Two of these insulating pieces, alike and one turned end over end, form the jaws of an outdoor connector that bites into two parallel cables, 16 to 22 mm thick with up to 2.4 mm of insulation, on axes 38.5 mm apart; 100,000 are needed a year. Heights run from a datum plane 8 mm inside the crown of a 54 x 31 mm steel plate, whose 49 mm radius face presses on the back; each holds four 3 mm copper blades, 56 mm wide, at 5 and 25.5 mm either side of centre, with points at 9.8 mm, and passes two 9.5 mm bolts at 15 mm either side, which pull 17.8 kN each and may lean 10° across the cables. The blades are live at 300 V from 38 mm between datum planes, the steel stays dead, and one cable enters sideways, the other from either end with the far end closed.

Insulation, complex shape and 100,000 a year point to injection moulding, in flame-retardant PA6-GF30 for stiffness. Everything draws along the bolts, so the mould needs no slides.

The cable seats lie at 6 mm, so the points stand 3.8 mm proud, enough for 2.4 mm of insulation. Blind slots with 2 mm cheeks hold the blades, and 2 mm of solid nylon parts them from the plate. With level jaws it bears 35,600 / (4 × 3 × 31) = 96 MPa there, so creep must be tested.

One bolt runs in a sleeve that ends at 31 mm, the other through a socket that opens at 13.5 mm. Each sleeve meets the other piece's socket at 44.5 mm, before the blades are live. Sleeve bore and socket are oblong for the lean.

A tongue at one end slides in the other piece's notch. Beside it a thin tab closes one end of the groove. Scores leave a 0.3 mm web at its free edge, so it can be broken out.

The model, in build123d:

```python
"""Housing. One half of the insulating body."""

from math import cos, radians, tan
from build123d import *

LENGTH, WIDTH, EDGE_R = 70, 63, 2
ARCH_H, ARCH_R, SHOULDER_R = 15, 56, 7
LIP_H, LIP_CHAMFER, SEAM = 12, 0.7, 0.15
SET_BACK, LEDGE_H = 3.5, 2.5  # the other half's tab passes the end that is set back
GROOVE_Y, GROOVE_Z, GROOVE_R = 19.25, 15, 11  # for stranded cable of 16 to 22 mm over the insulation
SEAT_X, SEAT_RISE, SEAT_ANGLE = 30, 2, 55  # between its ends a groove is raised to a seat, which runs straight on to the lip at this angle
TONGUE_T, TONGUE_H = 5.5, 31.5
NOTCH_W, NOTCH_DEPTH, NOTCH_FLARE = 19, 10, 6.5
SKIRT_T, SKIRT_H = 3.5, 22
SKIRT_FLARE = 7.5  # degrees, on its inner face
TAB_Y, TAB_W, TAB_R = 6, 25.5, 11  # broken out, it leaves a window this wide, down to the groove's floor
TAB_MARK = 0.05  # it is flush with the tongue but for this hairline, which the draft deepens to 0.25 at its foot
TAB_T, GAP_X, TAB_GAP = 1.1, 32.7, 3.4  # its thickness at the free edge; the outer side and width of the gap that frees it from the body
WEB_T, SCORE_R = 0.3, 0.8  # a score up each side of its inner face leaves this web at the free edge
RECESS_L, RECESS_W, RECESS_R = 55.2, 32, 0.5
RECESS_DEPTH, BARRIER = 7, 2  # the barrier is the nylon between a plate and the live blade
WALL, RIB, BACK_T, POCKET_R, FLOOR_R = 3, 2, 2.6, 1, 0.6  # coring
DECK_Z = 13.5  # between the grooves the nylon stands higher than the blades, whose slots are open; opposite decks meet before the teeth do
SLOT_PLAY = 0.3  # round a blade at the floor of its slot, and the radius of the slot's corners
GRIP, GRIP_R, GRIP_Z, GRIP_PITCH = 0.08, 1, 4.5, 28  # a blade is so much larger than its seat between six ribs with lead-ins
DRAFT, CORE_DRAFT, PLAY = 1, 0.6, 0.4
BORE, BORE_L, BORE_FLARE, WAIST_Z = 10.2, 13.2, 5, 20  # the bore widens both ways from its waist
SLEEVE_L, SLEEVE_H, SLEEVE_TIP_W = 16.1, 31, 11.4
SOCKET_W, SOCKET_L, SOCKET_Z = 12.6, 21.6, -5
TUBE_WALL, LEAD_H, LEAD_ANGLE = 1, 2, 14  # sleeve and socket have lead-ins
BLADE_T, BLADE_W = 3, 56
INNER_X, OUTER_X = 5, 25.5  # a blade on each side of each bolt
BLEND_R = 2
BOLT_X = 15
END_X, SIDE_Y = LENGTH / 2, WIDTH / 2
ARCH_Z = ARCH_R - ARCH_H  # axis of the arch, the recess's floor, the plates and the blade's back
BED_R = ARCH_R - RECESS_DEPTH
BED_Z = RECESS_DEPTH - ARCH_H  # crown of the recess's floor
FLOOR_Z = BED_Z + BARRIER
SILL_Z = GROOVE_Z - GROOVE_R
BOLTS = [(-BOLT_X, 0), (BOLT_X, 0)]
ROWS = [-OUTER_X, -INNER_X, INNER_X, OUTER_X]
LEAN = tan(radians(DRAFT))


def roller(radius, z, y=0):
    """A long cylinder along x."""
    return Solid.make_cylinder(radius, 2 * LENGTH, Plane((-LENGTH, y, z), x_dir=(0, 0, 1), z_dir=(1, 0, 0)))


def block(x0, x1, y0, y1, height, z=0, corner=0, draft=DRAFT):
    """A drafted block that rises from its outline at z, or hangs if the height is negative. A negative draft widens it."""
    if draft < 0:
        grow = abs(height) * tan(radians(-draft))
        return block(x0 - grow, x1 + grow, y0 - grow, y1 + grow, -height, z + height, corner, -draft)
    with BuildPart() as part:
        with BuildSketch(Plane(((x0 + x1) / 2, (y0 + y1) / 2, z), x_dir=(1, 0, 0), z_dir=(0, 0, height))) as plan:
            Rectangle(x1 - x0, y1 - y0)
            if corner:
                fillet(plan.vertices(), corner)
        extrude(amount=abs(height), taper=draft)
    return part.part


def pad(x0, x1, y0, y1, height):
    """A block that straddles the parting line, with a rounded underside."""
    with BuildPart() as part:
        add(block(x0, x1, y0, y1, -LEDGE_H, corner=EDGE_R))
        fillet(part.edges().group_by(Axis.Z)[0], 0.9 * EDGE_R)
        add(block(x0, x1, y0, y1, height, corner=EDGE_R))
    return part.part


def oblong(x, width, length, z0, z1, draft=CORE_DRAFT):
    """A drafted pin on a bolt's axis, longer along y, of these sizes at z0 and wider toward z1."""
    with BuildPart() as part:
        with BuildSketch(Plane((x, 0, z1), x_dir=(0, 1, 0), z_dir=(0, 0, z0 - z1))):
            grow = 2 * abs(z1 - z0) * tan(radians(draft))
            SlotOverall(length + grow, width + grow)
        extrude(amount=abs(z1 - z0), taper=draft)
    return part.part


def bolt_room(x, wall=0):
    """The room that a bolt sweeps as the half rocks, with a wall round it."""
    with BuildPart() as part:
        for z in (SLEEVE_H, WAIST_Z, -ARCH_H):
            depth = abs(z - WAIST_Z)
            with BuildSketch(Plane((x, 0, z), x_dir=(0, 1, 0), z_dir=(0, 0, 1))):
                SlotOverall(BORE_L + 2 * (wall + depth * tan(radians(BORE_FLARE))), BORE + 2 * (wall + depth * tan(radians(CORE_DRAFT))))
        loft(ruled=True)
    return part.part


def floor_section(width, top, sink=0, draft=CORE_DRAFT):
    """The section of a half's hollow, of this width at the parting line: its floor follows the back and rises over the recess."""
    with BuildSketch() as hump:
        half = RECESS_W / 2
        Polygon((-half, 0), (-half - ARCH_H / 2, -ARCH_H), (half + ARCH_H / 2, -ARCH_H), (half, 0), align=None)
        with Locations((0, ARCH_Z)):
            Circle(BED_R - BARRIER, mode=Mode.SUBTRACT)
    with BuildSketch() as section:
        side = [(width / 2 + z * tan(radians(draft)), z) for z in (-ARCH_H, top)]
        Polygon(*side, *[(-y, z) for y, z in side[::-1]], align=None)
        with Locations((0, ARCH_Z - sink)):
            Circle(ARCH_R - BACK_T, mode=Mode.INTERSECT)
        with Locations((0, -sink)):
            add(hump.sketch, mode=Mode.SUBTRACT)
        fillet([v for v in section.vertices() if v.Y < 0], BLEND_R)
    return section.sketch


def arched_body():
    """The outside of a housing half, before its jaw side is cut."""
    with BuildPart() as part:
        with BuildSketch(Plane.YZ) as section:
            foot, top = SIDE_Y - 2 * ARCH_H * LEAN, SIDE_Y - LIP_H * LEAN
            Polygon((-foot, -2 * ARCH_H), (foot, -2 * ARCH_H), (SIDE_Y, 0), (top, LIP_H), (-top, LIP_H), (-SIDE_Y, 0), align=None)
            with Locations((0, ARCH_Z)):
                Circle(ARCH_R, mode=Mode.INTERSECT)
            fillet(section.vertices().group_by(Axis.Y)[0], SHOULDER_R)
        extrude(amount=LENGTH, both=True)
        ends = (SET_BACK - END_X, END_X, -WIDTH, WIDTH)
        add(block(*ends, 2 * LIP_H) + block(*ends, -2 * ARCH_H), mode=Mode.INTERSECT)
        fillet([e for e in part.edges() if abs(e.center().X) > END_X / 2 and e.bounding_box().size.Z > 1], EDGE_R)
        # Ledge that carries the run groove to the full length
        ledge = (-END_X, -BOLT_X, -SIDE_Y, PLAY - NOTCH_W / 2)
        add(pad(*ledge, LIP_H))
        # Skirt: with the other half's it screens the tap side from fingers
        add(pad(PLAY, END_X, GROOVE_Y, SIDE_Y + SKIRT_T, SKIRT_H))
        add(block(-LENGTH, LENGTH, 0, SIDE_Y + PLAY, SKIRT_H, LIP_H, draft=-SKIRT_FLARE), mode=Mode.SUBTRACT)
        # Deck between the grooves
        add(block(-SEAT_X, SEAT_X, -GROOVE_Y, GROOVE_Y, DECK_Z))
        # Seam along the parting line; the skirt, where the gate is cut off, stays flush
        with BuildSketch():
            for x0, x1, y0, y1 in ((SET_BACK - END_X, END_X, -SIDE_Y, SIDE_Y), ledge):
                with Locations(((x0 + x1) / 2, (y0 + y1) / 2)):
                    RectangleRounded(x1 - x0 + 2 * SEAM, y1 - y0 + 2 * SEAM, EDGE_R + SEAM)
        extrude(amount=SEAM, both=True)
    return part.part


def recess():
    """The room for a plate."""
    with BuildPart() as part:
        add(block(-RECESS_L / 2, RECESS_L / 2, -RECESS_W / 2, RECESS_W / 2, -ARCH_H, BED_Z / 3, POCKET_R, -DRAFT))
        add(roller(BED_R, ARCH_Z), mode=Mode.SUBTRACT)
        fillet(part.faces().sort_by(Axis.Z)[-1].edges(), RECESS_R)
    return part.part


def end_wall():
    """The guide tongue, and beside it the wall that becomes the tab."""
    with BuildPart() as part:
        with BuildSketch(Plane.YZ):
            with BuildLine():
                edge, skirt = TAB_Y + TAB_W - 1, SIDE_Y + SKIRT_T - EDGE_R
                Polyline((edge - TAB_R, TONGUE_H), (0, TONGUE_H), (0, 0), (skirt, 0), (skirt, SKIRT_H), (edge, SKIRT_H))
                TangentArc((edge - TAB_R, TONGUE_H), (edge, SKIRT_H), tangent=(1, 0))
            make_face()
        extrude(amount=LENGTH)
        add(block(END_X - SET_BACK + PLAY, END_X, -WIDTH, WIDTH, 2 * TONGUE_H), mode=Mode.INTERSECT)
        add(block(END_X - TONGUE_T, END_X, -NOTCH_W / 2, TAB_Y + 1, TONGUE_H))
        # Seam between tongue and tab
        with BuildSketch():
            with Locations((END_X, TAB_Y - 2 * SEAM)):
                RegularPolygon(SEAM, 4, major_radius=False)
        extrude(amount=TONGUE_H / cos(radians(DRAFT)), dir=(-LEAN, 0, 1))
    return part.part


def scores():
    """What makes the tab: a hairline outside, and inside a step along its foot and a score up each side."""
    face, depth = END_X - TONGUE_H * LEAN - TAB_MARK, SILL_Z - TONGUE_H
    with BuildPart() as part:
        add(block(face, LENGTH, TAB_Y, SIDE_Y + SKIRT_T - EDGE_R - PLAY, depth, TONGUE_H, draft=CORE_DRAFT))
        chamfer(part.edges().group_by(Axis.Z)[0].sort_by(Axis.X)[0], 2 * SEAM)
        add(block(GAP_X - RIB, face - TAB_T, TAB_Y, TAB_Y + TAB_W, depth, TONGUE_H, draft=CORE_DRAFT))
        with BuildSketch(Plane.XY.offset(TONGUE_H)):
            with Locations(*[(face - WEB_T - SCORE_R, y) for y in (TAB_Y + SCORE_R / 2, TAB_Y + TAB_W - SCORE_R / 2)]):
                Circle(SCORE_R)
        extrude(amount=depth, taper=CORE_DRAFT)
    return part.part


def groove(y, end):
    """The room for a cable, as far as x = end, less the raised seat."""
    with BuildPart() as seat:
        add(block(-SEAT_X, SEAT_X, -SIDE_Y, SIDE_Y, DECK_Z))
        with BuildSketch(Plane.YZ):
            with Locations(Location((y, GROOVE_Z + SEAT_RISE), SEAT_ANGLE if y > 0 else -SEAT_ANGLE)):
                Circle(GROOVE_R)
                Rectangle(GROOVE_R, GROOVE_R, align=(Align.MIN if y > 0 else Align.MAX, Align.MAX))
        extrude(amount=LENGTH, both=True, mode=Mode.SUBTRACT)
    with BuildPart() as part:
        with BuildSketch(Plane.YZ.offset(end)):
            with Locations((y, GROOVE_Z)):
                Circle(GROOVE_R)
                top = GROOVE_R + TONGUE_H * tan(radians(CORE_DRAFT))
                Polygon((-GROOVE_R, 0), (GROOVE_R, 0), (top, TONGUE_H), (-top, TONGUE_H), align=None)
        extrude(amount=-2 * LENGTH)
        add(seat.part, mode=Mode.SUBTRACT)
    return part.part


def notch():
    """The room in which the other half's tongue slides and rocks."""
    back = block(-LENGTH, TONGUE_T - END_X + PLAY, -NOTCH_W, NOTCH_W, TONGUE_H, -NOTCH_DEPTH, draft=-CORE_DRAFT)
    return back & block(-LENGTH, 0, -NOTCH_W / 2, NOTCH_W / 2, TONGUE_H, -NOTCH_DEPTH, draft=-NOTCH_FLARE)


def pocket(xs, ys, floor=-ARCH_H, top=TONGUE_H, rounded=True):
    """A narrow drafted pocket, which leaves the back its wall."""
    with BuildPart() as part:
        add(block(*xs, *ys, floor - top, top, draft=CORE_DRAFT) & roller(ARCH_R - BACK_T, ARCH_Z))
        if rounded:
            fillet([e for e in part.edges() if e.bounding_box().size.Z > LIP_H - WALL], POCKET_R)
            fillet(part.faces().sort_by(Axis.Z)[0].edges(), FLOOR_R)
    return part.part


def coring():
    """Pockets that keep the walls even, and free the tab."""
    outer, side = SIDE_Y - WALL, SIDE_Y + PLAY
    gap = (GAP_X - TAB_GAP, GAP_X)
    with BuildPart() as part:
        # In the end wall, and up the inside of the tongue
        add(pocket((END_X - TONGUE_T, END_X - WALL), (-outer, -NOTCH_W / 2), top=LIP_H))
        add(pocket((END_X - TONGUE_T - PLAY, END_X - RIB), (PLAY - TAB_Y, TAB_Y - WALL)))
        # The ledge would sink if it were solid
        add(pocket((WALL - END_X, TONGUE_T - END_X), (-outer, -NOTCH_W / 2 - WALL - 1), WALL - LEDGE_H, LIP_H))
        # Behind the tab, and shallow ones round the corner and along the skirt
        add(pocket(gap, (TAB_Y - PLAY, outer)))
        add([pocket(xs, (y, side), WALL - LEDGE_H, rounded=False) for xs, y in ((gap, GROOVE_Y), ((PLAY + WALL, GAP_X), side - RIB - PLAY))])
    return part.part


def hollow(x, length, radius, tube=None):
    """A pocket across both grooves, of this length at the floor and with its corners rounded. It may leave a tube standing."""
    with BuildPart() as part:
        with BuildSketch(Plane.YZ):
            add(floor_section(BLADE_W + 2 * SLOT_PLAY, DECK_Z + 1))
        extrude(amount=LENGTH, both=True)
        half = length / 2 - (ARCH_H + FLOOR_Z) * tan(radians(CORE_DRAFT))
        add(block(x - half, x + half, -WIDTH, WIDTH, WIDTH, -ARCH_H, draft=-CORE_DRAFT), mode=Mode.INTERSECT)
        if tube:
            add(tube, mode=Mode.SUBTRACT)
            fillet([e for e in part.edges() if abs(e.center().Y) < GROOVE_Y and e.bounding_box().size.Z > DECK_Z], 1.2 * radius)
        fillet([e for e in part.edges() if e.center().Z < 0], radius)
    return part.part


def blade_slot():
    """A blade's slot, with two ribs on each cheek and one at each end."""
    stand = 2 * GRIP_R - GRIP
    with BuildPart() as rib:
        with BuildSketch(Plane.XY.offset(GRIP_Z)) as plan:
            RegularPolygon(GRIP_R, 8, major_radius=False, rotation=22.5)
        extrude(amount=-GRIP_Z - ARCH_H)
        extrude(plan.sketch, amount=1.25 * LEAD_H, taper=LEAD_ANGLE)
    with BuildPart() as part:
        add(hollow(0, BLADE_T + 2 * SLOT_PLAY, SLOT_PLAY))
        with Locations(*GridLocations(BLADE_T + stand, GRIP_PITCH, 2, 2), *GridLocations(0, BLADE_W + stand, 1, 2)):
            add(rib.part, mode=Mode.SUBTRACT)
    return part.part


def sleeve():
    """The outside of the sleeve, which stands on the deck."""
    width, shoulder = BORE + 2 * TUBE_WALL, SLEEVE_H - LEAD_H
    length = SLEEVE_L + 2 * LEAD_H * tan(radians(CORE_DRAFT))
    with BuildPart() as part:
        add(oblong(BOLT_X, width, length, shoulder, 0))
        for z, size in ((shoulder, (length, width)), (SLEEVE_H, (SLEEVE_L, SLEEVE_TIP_W))):
            with BuildSketch(Plane((BOLT_X, 0, z), x_dir=(0, 1, 0), z_dir=(0, 0, 1))):
                SlotOverall(*size)
        loft(ruled=True)
    return part.part


def socket():
    """The bore for the other half's sleeve, with its lead-in."""
    with BuildPart() as part:
        add(oblong(-BOLT_X, SOCKET_W, SOCKET_L, SOCKET_Z, DECK_Z + 1))
        fillet(part.edges().group_by(Axis.Z)[0], FLOOR_R)
        add(oblong(-BOLT_X, SOCKET_W - 0.1, SOCKET_L - 0.1, DECK_Z - LEAD_H - 1, DECK_Z + 1, LEAD_ANGLE))
    return part.part


slot_and_cheeks = BLADE_T + 2 * (SLOT_PLAY + RIB)
with BuildPart() as part:
    add([arched_body(), end_wall(), sleeve()])
    fillet([e for e in part.edges() if (e.center() - Vector(BOLT_X, 0, DECK_Z)).length < BORE and e.bounding_box().size.Z < 1], TUBE_WALL / 2)
    add([groove(-GROOVE_Y, LENGTH), groove(GROOVE_Y, GAP_X - RIB), notch(), recess()], mode=Mode.SUBTRACT)
    with BuildSketch(Plane.YZ):
        with Locations((LIP_H * LEAN - SIDE_Y, LIP_H)):
            RegularPolygon(LIP_CHAMFER, 4)
    extrude(amount=LENGTH, both=True, mode=Mode.SUBTRACT)
    add([coring(), scores()], mode=Mode.SUBTRACT)
    # Four slots, and the coring between their cheeks
    slot = blade_slot()
    with Locations(*[(x, 0) for x in ROWS]):
        add(slot, mode=Mode.SUBTRACT)
    tubes = [oblong(-BOLT_X, SOCKET_W + 2 * RIB, SOCKET_L + 2 * RIB, DECK_Z + 2, -ARCH_H), None, bolt_room(BOLT_X, RIB)]
    add([hollow((a + b) / 2, b - a - slot_and_cheeks, POCKET_R, tube) for a, b, tube in zip(ROWS, ROWS[1:], tubes)], mode=Mode.SUBTRACT)
    add(socket(), mode=Mode.SUBTRACT)
    add([bolt_room(x) for x, _ in BOLTS], mode=Mode.SUBTRACT)

result = part.part
```
